Job: the roof of a small racing quadcopter. It ties four posts together, clamps the camera's supports and carries two radio modules on its underside.

Interfaces, in mm from the centre of the aircraft, x across and y aft:
- M3 posts at (±14.8, −30.4) and (±7.1, 25.7).
- Camera supports 2 thick at x ±10.5, each with an upward tab 4.2 long and 1.9 high centred on y −34.
- Camera pivot at y −35.2, 14 below the plate. The lens, 12 across, looks forward and up to 55 degrees above level.
- Video transmitter 16 x 20 stuck on at (0, −22), receiver 10 x 10 at (0, 0).
- Two boards below, the upper 36.5 square and the lower 38.5 x 40 with a tab on one side, need moving air and a hand's access to their plugs.

Loads are knocks when the aircraft lands upside down. The weather is dry. 1,500 a year.

The plate has to be broad at the nose, where the transmitter and camera sit, and can be almost nothing over the boards. Routed sheet allows that freely. I take 2 mm phenolic laminate, accepting that it may crack in a heavy inverted landing where carbon sheet would fare better.

The nose is about 37 mm wide. Its front edge is notched back to y −34 between two horns, so that the lens can look up past the plate. The middle narrows to a 9 mm waist, which opens the boards to air and fingers. The receiver overhangs it by about 0.5 mm a side.

Slots of 2.1 x 4.3 mm with 1.2 mm corner reliefs take the tabs and let the shoulders press flat. Posts get 3.2 mm holes. Two slots near the tail accept cable ties. There are also two 3.5 mm holes on the centre line, and the tail ends in a small fork.

The model, in CadQuery:

```python
"""Top plate."""

from math import cos, radians, sin
import cadquery as cq

WHEELBASE, MOTOR_BEARING, ARM_SWEEP = 220, 41, 31.5
MOTOR_X, MOTOR_Y = WHEELBASE / 2 * cos(radians(MOTOR_BEARING)), WHEELBASE / 2 * sin(radians(MOTOR_BEARING))
PLATE = 2
M3_CLEAR = 3.2
FRONT_POST_AT = 80
REAR_POST_AT = 89
TOP_HOLES, TOP_HOLE, TIE_SLOT, TIE_SLOT_AT = (-17.7, -24), 3.5, (4.8, 2.1), (3.3, 19.6)
CAMERA = 19
CHEEK_X = (CAMERA + PLATE) / 2
TAB = 4.2
TOP_TAB_Y = -34
SLOT_PLAY = 0.1
SLOT_RELIEF = 1.2


def on_arm(inward, aside=0.0):
    """A point of the rear left arm in plan: so far in from the motor, and so far aft of the arm's middle."""
    c, s = cos(radians(ARM_SWEEP)), sin(radians(ARM_SWEEP))
    return MOTOR_X - inward * c - aside * s, MOTOR_Y - inward * s + aside * c


def both_sides(x, y):
    return [(x, y), (-x, y)]


def four_ways(x, y):
    return [(x, y), (-x, y), (-x, -y), (x, -y)]


def outline(corners):
    """A sketch through corners (x, y, radius)."""
    points = [c[:2] for c in corners]
    sketch = cq.Sketch().polygon(points + points[:1])
    for x, y, radius in corners:
        if radius:
            sketch = sketch.reset().vertices(cq.NearestToPointSelector((x, y, 0))).fillet(radius)
    return sketch.reset()


def symmetric(half):
    return outline(half + [(-x, y, r) for x, y, r in reversed(half) if x])


REAR_POST_X, REAR_POST_Y = on_arm(REAR_POST_AT)
POSTS = both_sides(on_arm(FRONT_POST_AT)[0], -on_arm(FRONT_POST_AT)[1]) + both_sides(REAR_POST_X, REAR_POST_Y)


def slot_reliefs(y):
    """The eight small holes that clear the corners of both cheek slots at y."""
    return [(x + dx, y + dy) for x in (CHEEK_X, -CHEEK_X) for dx, dy in four_ways((PLATE + SLOT_PLAY) / 2, (TAB + SLOT_PLAY) / 2 - 0.5)]


def top_outline():
    nose = [(6.6, -34, 6), (7.6, -43.2, 0.4), (12.8, -44.4, 0.4), (13.3, -37.5, 8), (20.2, -29.8, 4)]
    waist = [(4.5, -13.5, 27), (4.4, 11, 40)]
    tail = [(11.4, 26.2, 4), (6.6, 31.7, 7), (6, 37.2, 0.3), (2.6, 35.7, 0.3), (3.3, 30.3, 2.8)]
    return symmetric(nose + waist + tail)


result = (
    cq.Workplane("XY")
    .placeSketch(top_outline())
    .extrude(PLATE)
    .pushPoints(POSTS)
    .circle(M3_CLEAR / 2)
    .cutThruAll()
    .pushPoints([(0, y) for y in TOP_HOLES])
    .circle(TOP_HOLE / 2)
    .cutThruAll()
    .pushPoints(both_sides(*TIE_SLOT_AT))
    .slot2D(*TIE_SLOT, angle=90)
    .cutThruAll()
    .pushPoints(both_sides(CHEEK_X, TOP_TAB_Y))
    .rect(PLATE + SLOT_PLAY, TAB + SLOT_PLAY)
    .cutThruAll()
    .pushPoints(slot_reliefs(TOP_TAB_Y))
    .circle(SLOT_RELIEF / 2)
    .cutThruAll()
)
```
